A worm box drives the input shaft of an indexer, and this part holds the box against turning. Distances are from the shaft's axis, toward the indexer's dial axis.
- Worm box: 60 mm spigot, four tapped M6 on 75 mm, at 45° to the line between the axes.
- Indexer housing: a flat face square to the shaft, starting at 28 mm, with four tapped M8 at 58 and 102 mm, 30 mm either side of the centre line.
- The box is screwed on first, then box and part go over the shaft together.
- Setting the indexer shifts its shaft by up to 0.42 mm, and the box must follow without straining it.
- Torque to hold: 33 N m.

The two bolt patterns lie side by side in one plane, so a flat plate joins them: 175 x 104 x 12 mm, milled from S235 bar. The load is small. Shared by four M8 screws 37 mm from their centre, 33 N m is about 220 N each.

The shaft must decide where the box sits. The plate locates the box by its spigot in a 60 mm hole, but has no spigot on the housing. Its M8 holes are 9 mm, giving 0.5 mm of freedom each way for a shift of 0.42 mm, and those screws are tightened last.

The M6 screws enter from the back. Two of them lie partly over the housing's face, so their heads are sunk 6.5 mm, or the plate wouldn't seat. The M8 heads are sunk 8.2 mm on the other side and stay below the surface.

The model, in build123d:

```python
"""Reducer plate. About the input axis; the face on the housing lies on z = 0, and +x points to the output axis."""

from build123d import *

CLEARANCE = {4: 4.5, 5: 5.5, 6: 6.6, 8: 9}
COUNTERBORE = {4: 8, 5: 10, 6: 11, 8: 15}
EDGE = 0.5  # chamfer on the outer edges of both faces
CENTRES = 80
BASE_W = 149
PLATE_HOLES = [(BASE_W / 2, y, z) for y in (-30, 30) for z in (-22, 22)]
RING_SCREWS = 8
PLATE_W, PLATE_UP, PLATE_DOWN, PLATE_T = 104, 50, 125, 12
REDUCER_SPIGOT, REDUCER_PCD, REDUCER_SINK, PLATE_SINK = 60, 75, 6.5, 8.2  # side face of a worm box 040, which centres the plate on the shaft


def circle_of(pcd, count=RING_SCREWS, start=None):
    """Evenly spaced places, straddling the axes unless a start angle is given."""
    start = 180 / count if start is None else start
    return [tuple(Vector(pcd / 2, 0).rotate(Axis.Z, start + 360 * k / count))[:2] for k in range(count)]


def facing(way, *points):
    """Locations on a face that looks this way."""
    return Locations(*[Plane(point, z_dir=way).location for point in points])


def counterbored(size, sink, depth):
    CounterBoreHole(CLEARANCE[size] / 2, COUNTERBORE[size] / 2, sink, depth)


with BuildPart() as plate:
    with Locations((-PLATE_UP, 0)):
        Box(PLATE_UP + PLATE_DOWN, PLATE_W, PLATE_T, align=(Align.MIN, Align.CENTER, Align.MIN))
    chamfer(plate.edges().filter_by(Plane.XY), EDGE)
    Hole(REDUCER_SPIGOT / 2)
    with facing((0, 0, -1), *circle_of(REDUCER_PCD, 4)):
        counterbored(6, REDUCER_SINK, PLATE_T)
    with Locations(*[(CENTRES - z, y, PLATE_T) for _, y, z in PLATE_HOLES]):
        counterbored(8, PLATE_SINK, PLATE_T)

result = plate.part
```
